- Front half of the housing round a robot's sensor head; 100 a year, the most visible part of the machine.
- Datum: the head's axis, and the shoulder of the ring below, 204 mm across. A spigot of 200.4 mm rises 3 mm above it.
- The rear half meets it at the middle plane.
- Frame top at 145, with M3 threads at x = ±54, 14 mm forward. A post of 92 mm rises through the top on the axis.
- Level camera: face 74 mm forward, centre at 128. Floor camera: face centred 90 mm forward at 45, looking 60° down. Both are 124 × 29.
- Before each camera, bonded from inside, sits a pane of 118 × 26 × 1.5 with round ends, 0.5 mm off the camera. The visible opening is 112 × 20.
- A screen rides up in front to height 84, its back 144 mm forward. Fingers need 25 mm there.
- No load but its own weight and hands.

The floor camera shapes this part. It looks steeply down from inside a drum, so the wall needs a brow over it and a scoop below it to free the view. A mould that opens fore and aft would free both, but would need slides for the upright screw holes and their pads. Sintered nylon needs none, and at 100 a year it needs no tool either. The shell is dyed dark.

The drum is 206 mm across with a 2.5 mm wall, and slips over the ring's spigot with 0.3 mm of room all round. The spigot centres the foot and stops it inward, and two screws at the top hold the part down. Outward, these screws alone wouldn't hold the foot: a hand's pull of 50 N there, 145 mm below them, would put 7 N m on them, and the thin top would bend. So a tongue on each side, 6 mm thick and 10 mm high, centred 15 mm above the shoulder, reaches 12 mm past the middle plane, 0.3 mm inside the rear half's wall. An M3 × 8 screw goes through that wall into an insert 5 mm long, set hot in the tongue's 4 mm hole. The two halves then close round the spigot, which stops the foot outward too. The rear half's designer is asked for a 3.4 mm hole on each side, 6 mm behind the middle plane and 15 mm above the shoulder. Pads under the top bring it down onto the frame.

The brow is 132 mm wide and reaches 116 mm forward, which leaves 28 mm to the passing screen. The scoop's floor slopes down outward at 25°.

The level camera sits well behind the curved wall. A boss reaches in to its pane, and the opening widens outward so that its edges take less of the view. About 45° to either side and 24° up and down stay free. A fine groove, 0.8 mm deep, frames the camera panel.

CAD program (FreeCAD, mm):

```python
"""Head front. Heights count from the floor: the shoulder of the ring below lies at HEAD_Z. The front is toward -y."""

import math
import FreeCAD as App
import Part
from FreeCAD import Vector

CLEAR = {3: 3.4, 4: 4.5, 5: 5.5, 6: 6.6, 8: 9, 10: 11}
SEAM = 0.4
HEAD_Z = 1437
HEAD_TOP = 1586
HEAD_D = 206
HEAD_WALL = 2.5
POST_D = 92
WINDOW_W, WINDOW_H, WINDOW_Z, WINDOW_T = 112, 20, 1565, 1.5
CAMERA = (124, 29, 26)
BROW_W, BROW_TOP, BROW_NOSE, BROW_CORNER, LOOK_DOWN, DOWN_CAMERA = 132, 1532, -116, -108, 60, (-90, 1482)
SCOOP_BACK, SCOOP_LOW, SCOOP_FALL = -70, 1463, 25
PANEL_W, PANEL_Z, PANEL_R, PANEL_SEAM = 137, (1443, 1581), 12, (1, 0.8)  # the seam round the cameras' panel: wide, deep
FRAME_TOP = 1582
WEB_Y = -48
HEAD_SCREWS = [(s * 54, -14) for s in (-1, 1)]
TONGUE, TONGUE_Z, TONGUE_GAP, INSERT_BORE = (12, 6, 10), HEAD_Z + 15, 0.3, 4  # reach past the middle plane, thick, high; the bore is for an M3 insert

LEVEL_CAMERA = App.Placement(Vector(0, WEB_Y - CAMERA[2], WINDOW_Z), App.Rotation(Vector(1, 0, 0), 90))
TILTED_CAMERA = App.Placement(Vector(0, *DOWN_CAMERA), App.Rotation(Vector(1, 0, 0), 90 + LOOK_DOWN))


def side_prism(points, half):
    """A prism that reaches that far to each side, from its outline (y, z)."""
    corners = [Vector(-half, y, z) for y, z in points]
    return Part.Face(Part.makePolygon(corners + corners[:1])).extrude(Vector(2 * half, 0, 0))


def slot_wire(width, height, z):
    """A slot's outline along x, at that height in the camera's frame."""
    r = height / 2
    a = width / 2 - r
    return Part.Wire([
        Part.LineSegment(Vector(-a, -r, z), Vector(a, -r, z)).toShape(),
        Part.Arc(Vector(a, -r, z), Vector(a + r, 0, z), Vector(a, r, z)).toShape(),
        Part.LineSegment(Vector(a, r, z), Vector(-a, r, z)).toShape(),
        Part.Arc(Vector(-a, r, z), Vector(-a - r, 0, z), Vector(-a, -r, z)).toShape(),
    ])


def slot_prism(camera, width, height, z, depth):
    slot = Part.Face(slot_wire(width, height, z)).extrude(Vector(0, 0, depth))
    return slot.transformed(camera.toMatrix())


def head_body(inset):
    """The head's drum with the brow over its lower camera and the scoop under it, that far inside its skin."""
    eave = TILTED_CAMERA.multVec(Vector(0, 0, WINDOW_T + 0.5 + HEAD_WALL - inset))
    fall = math.tan(math.radians(90 - LOOK_DOWN))

    def under(y):
        return y, eave.z - (y - eave.y) * fall

    def floor(y):
        slope = math.radians(SCOOP_FALL)
        return y, SCOOP_LOW + (y - SCOOP_BACK) * math.tan(slope) - inset / math.cos(slope)

    half = BROW_W / 2 - inset
    low = SCOOP_LOW - 3
    left = Vector(-half, BROW_CORNER + inset, low)
    right = Vector(half, BROW_CORNER + inset, low)
    outline = Part.Wire([
        Part.Arc(left, Vector(0, BROW_NOSE + inset, low), right).toShape(),
        Part.LineSegment(right, Vector(half, -60, low)).toShape(),
        Part.LineSegment(Vector(half, -60, low), Vector(-half, -60, low)).toShape(),
        Part.LineSegment(Vector(-half, -60, low), left).toShape(),
    ])
    brow = Part.Face(outline).extrude(Vector(0, 0, 100))
    corners = [e for e in brow.Edges if e.BoundBox.ZLength > 99 and e.CenterOfMass.y < -70]
    brow = brow.makeFillet(10 - inset, corners)
    brow = brow.common(side_prism(
        [under(-120), under(-60), (-60, BROW_TOP + 20 - inset), (-120, BROW_TOP - 3 - inset)], BROW_W))

    bottom, top = HEAD_Z + 2 * SEAM - inset, HEAD_TOP - inset
    head = Part.makeCylinder(HEAD_D / 2 - inset, top - bottom, Vector(0, 0, bottom))
    head = head.makeFillet(4.5 - inset, [e for e in head.Edges if e.CenterOfMass.z > top - 0.1])
    head = head.cut(side_prism(
        [under(-120), floor(-120), floor(SCOOP_BACK + inset), under(SCOOP_BACK + inset)], BROW_W / 2 + inset))
    return head.fuse(brow)


def head_half():
    half = head_body(0).cut(head_body(HEAD_WALL))
    thick = HEAD_TOP - FRAME_TOP
    half = half.fuse([Part.makeCylinder(6, thick, Vector(x, y, FRAME_TOP)) for x, y in HEAD_SCREWS])
    half = half.cut(Part.makeBox(2 * HEAD_D, HEAD_D, 200, Vector(-HEAD_D, -SEAM / 2, HEAD_Z - 20)))
    half = half.removeSplitter()
    half = half.cut(Part.makeCylinder((POST_D + 0.8) / 2, thick, Vector(0, 0, FRAME_TOP)))
    for x, y in HEAD_SCREWS:
        half = half.cut(Part.makeCylinder(CLEAR[3] / 2, thick, Vector(x, y, FRAME_TOP)))
    return half.cut(slot_prism(TILTED_CAMERA, WINDOW_W, WINDOW_H, 1, 10))


def head_boss(width, height, z):
    """A boss from that depth before the level camera out to the head's wall."""
    boss = slot_prism(LEVEL_CAMERA, width, height, z, HEAD_D / 2)
    return boss.common(Part.makeCylinder((HEAD_D - HEAD_WALL) / 2, HEAD_TOP - 1 - HEAD_Z, Vector(0, 0, HEAD_Z)))


def panel_seam():
    depth = HEAD_D / 2 + 1
    panels = []
    for inset in (0, PANEL_SEAM[0]):
        width = PANEL_W - 2 * inset
        height = PANEL_Z[1] - PANEL_Z[0] - 2 * inset
        panel = Part.makeBox(width, depth, height, Vector(-width / 2, -depth, PANEL_Z[0] + inset))
        panels.append(panel.makeFillet(PANEL_R - inset, [e for e in panel.Edges if e.BoundBox.YLength > 1]))
    seam = panels[0].cut(panels[1])
    return seam.cut(Part.makeCylinder(HEAD_D / 2 - PANEL_SEAM[1], HEAD_TOP - HEAD_Z, Vector(0, 0, HEAD_Z)))


def foot_tongues():
    """One on each side, rooted in this half's wall; a screw through the rear half's wall holds it."""
    reach, thick, high = TONGUE
    face = HEAD_D / 2 - HEAD_WALL - TONGUE_GAP
    low = TONGUE_Z - high / 2

    def disc(r):
        # a quarter turn keeps the cylinder's seam edge away from the tongues
        return Part.makeCylinder(r, high, Vector(0, 0, low)).rotated(Vector(0, 0, 0), Vector(0, 0, 1), 90)

    parts = []
    for r, end in ((HEAD_D / 2 - HEAD_WALL / 2, -SEAM / 2), (face, reach)):  # the root, then the tongue
        parts.append(disc(r).common(Part.makeBox(HEAD_D, end + reach, high, Vector(-HEAD_D / 2, -reach, low))))
    tongues = parts[0].fuse(parts[1]).removeSplitter()
    tongues = tongues.cut(disc(face - thick))
    for s in (1, -1):
        tongues = tongues.cut(Part.makeCylinder(
            INSERT_BORE / 2, thick + 1, Vector(s * face, reach / 2, TONGUE_Z), Vector(-s, 0, 0)))
    return tongues


def make_head_front():
    pane = WINDOW_T + 0.5
    shell = head_half().fuse(head_boss(WINDOW_W + 14, WINDOW_H + 14, pane)).removeSplitter()
    sections = [slot_wire(WINDOW_W + 4 * grow, WINDOW_H + 2 * grow, z) for z, grow in ((pane, 0), (pane + 30, 4))]
    shell = shell.cut(Part.makeLoft(sections, True).transformed(LEVEL_CAMERA.toMatrix()))
    shell = shell.cut(panel_seam())
    return shell.fuse(foot_tongues()).removeSplitter()


result = make_head_front()
Part.show(result)
```
